Design the end piece that joins a cross beam to the side wall of a sheet-metal box. The beam is a 25 mm square aluminium tube, welded on centrally, and anodised together with this piece afterwards. The piece's other face lies on the wall's inside, 6 mm beyond the tube's end.

Two M8 studs come through the wall from the running gear outside, level with the tube's axis and 25 mm to each side of it. Their nuts tighten on this piece, with a socket 18 mm across outside. The tube's axis is 19 mm above the box's floor, and the floor's bend takes up the lowest 2 mm. Along the wall there are 45 mm free to each side.

When the machine is lifted, the tube brings 25 Nm of twist about its axis and 125 N upward. Forty-eight a year.

The piece is a flat plate, so I have it laser-cut from 6 mm 6061-T6, an alloy that welds to the tube. It measures 76 × 30 mm, with 4 mm corners, which leaves 2 mm above the floor's bend.

The twist becomes a pair of forces at the studs: 25 Nm / 50 mm = 500 N each. Half of the 125 N upward adds to one of them, which makes 563 N. At the tube's edge, 12.5 mm from that stud, this bends the 30 × 6 mm section with 7.0 Nm, or 7.8 MPa. The 6 mm is needed to fill the space up to the wall, and it spreads the nuts' clamping.

The two stud holes are 9 mm. A 6 mm hole in the middle opens into the tube. Without it, a tube welded shut at both ends would trap any anodising liquid that seeps in through a pore in the weld.

The model, in build123d:

```python
"""End tab."""

from functools import cache
from build123d import *

CLEAR = {3: 3.4, 4: 4.5, 5: 5.5, 6: 6.6, 8: 9}  # ISO 273 medium
TAB_T = 6
TAB_L = 76
TAB_H = 30
TAB_HOLE = 25
CUT = Mode.SUBTRACT


def holes(d, points, plane=Plane.XY):
    with BuildSketch(plane) as pattern:
        with Locations(*points):
            Circle(d / 2)
    return pattern.sketch


def ears(middle, x=0, y=0):
    return [(middle[0] + side * x, middle[1] + side * y) for side in (-1, 1)]


@cache
def make_end_tab():
    with BuildPart() as part:
        with BuildSketch():
            RectangleRounded(TAB_L, TAB_H, 4)
            add([holes(CLEAR[8], ears((0, 0), x=TAB_HOLE)), holes(6, [(0, 0)])], mode=CUT)
        extrude(amount=TAB_T)
    return part.part


result = make_end_tab()
```
